We need a seal between the waste water tank of a scrubbing robot and its lift-off lid, 3,000 a year.

The tank's rim is the datum: 187 × 126 mm outside, 20 mm corner radius, 3 mm wide and flat. The lid has a plug that drops into the mouth, 180.2 × 119.2 mm just under the lid's flange. The flange reaches 1.5 mm past the rim all round.

Nothing latches the lid. The blower's vacuum, 15 kPa at most, pulls it down. The lid should then come to rest 1.5 to 2.5 mm above the rim. When cleaners lift the lid to empty the tank, the seal has to come away with it and not fall into the dirty water. It must seal again each time, wet and with some grit about.

Vacuum is the only closing force, so the seal must be soft. At 15 kPa the lid is pulled with 0.015 × 181 × 120 = 326 N. Spread over about 1,750 mm² of rim that is 0.19 MPa at the most. Foam yields under that and closes round grit.

It is a flat ring cut from 3 mm sheet with a steel-rule die. Pressed to 2.1 mm it leaves the lid near the middle of the allowed height. The grade of foam is to be chosen by test for that set.

The outside is cut to 185 × 124 mm with 19 mm corner radius. Stretched over the plug, the ring fills the lid's flange, 190 × 129 mm, so the whole rim is covered with 1.5 mm to spare.

The opening is 175 × 114 mm with 14 mm corner radius, 5.2 mm smaller than the lid's plug each way. The ring is stretched by 3% over the plug, stays on the lid without glue and is pulled off by hand when worn. Die-cut foam of this size scatters by about 1 mm either way. With an opening only 0.6 mm smaller than the plug, a stretch of 0.3%, a ring could come out loose and fall into the dirty water; this one is at least 4.2 mm smaller even at the large end of the scatter.

The model, in CadQuery, shows the ring as cut, before it is stretched:

```python
"""Waste gasket, as cut. Its underside, z = 0, goes on the tank's rim, whose outline is WASTE_TANK.

x and y start from a point of the robot, 27 mm in from one end of the rim and 20 mm outside one long side.
"""

import cadquery as cq

WALL = 3  # large mouldings

WASTE_TANK = (-27, 160, 20, 146, 20)  # u0, u1, v0, v1, corner radius
GASKET_T = 3


def prism(corners, height, inset=0):
    """A rounded rectangle, drawn in all round by inset, extruded from z = 0."""
    u0, u1, v0, v1, r = corners
    return (
        cq.Workplane("XY", origin=((u0 + u1) / 2, (v0 + v1) / 2, 0))
        .rect(u1 - u0 - 2 * inset, v1 - v0 - 2 * inset)
        .extrude(height)
        .edges("|Z")
        .fillet(r - inset)
    )


gasket = prism(WASTE_TANK, GASKET_T, inset=1)  # fills the lid's flange once stretched
gasket = gasket.cut(prism(WASTE_TANK, GASKET_T, inset=WALL + 3))  # stretched by 3 % over the lid's plug

result = gasket
```
